- Closes each end of a permanent-magnet rotor and gives up material when the rotor is balanced.
- 3,000 a year, two to a rotor.
- Datum: the end face of the rotor's core, on the shaft axis.
- Shaft: steel, ground to 22.01 mm. The disc must hold on it by itself, and the rotor may warm by 100 K.
- Core: 30 mm long, with magnets whose outer faces reach 52.4 mm diameter.
- A glass bandage is wound tightly over the magnets and both discs, and needs an even bed.
- The disc touches the magnets' ends and must not short their field.
- The next fixed part is 5 mm from the core's face.
- Speed is up to 6,000 rpm.

Steel would balance well but would lead the magnets' field round their ends, so the disc is aluminium 6061, turned and bored from bar.

Its outside is 52.4 mm, level with the magnets, so the bandage runs on without a step. At 3 mm thick it keeps 2 mm from the next part. A 4 mm hole drilled 2.5 mm deep, measured to the drill's tip, takes out 0.06 g, which is fine enough for correcting a small rotor. It must not go through, as the core and the magnets lie right behind the disc.

The bore is 21.95 mm, a grip of 0.06 mm. Aluminium grows more than the steel shaft: 11 × 10⁻⁶ × 22 × 100 K = 0.024 mm. More than half of the grip is left on a hot rotor. Both edges of the bore are chamfered by 0.5 mm, so either face can go on first.

The part in FreeCAD (millimetres):

```python
"""Balancing disc."""

import FreeCAD as App
import Part
from FreeCAD import Vector

EDGE = 0.5  # broken edges and lead-ins
SEAT_GRIP = 0.01  # k6 on the shaft end and under the rotor
CORE_BORE = 22
CORE_FLAT = 23.2
MAGNET_T = 3
ROTOR_D = 2 * (CORE_FLAT + MAGNET_T)
DISC_T, DISC_GRIP = 3, 0.06
CORE_FIT = CORE_BORE + SEAT_GRIP
DISC_BORE = CORE_FIT - DISC_GRIP

rim = Part.Wire(Part.makeCircle(ROTOR_D / 2))
bore = Part.Wire(Part.makeCircle(DISC_BORE / 2))
disc = Part.Face(rim).cut(Part.Face(bore)).Faces[0].extrude(Vector(0, 0, DISC_T))
bore_edges = [
    e for e in disc.Edges
    if isinstance(e.Curve, Part.Circle) and abs(e.Curve.Radius - DISC_BORE / 2) < 1e-4
]
disc = disc.makeChamfer(EDGE, bore_edges)

result = disc
Part.show(result)
```
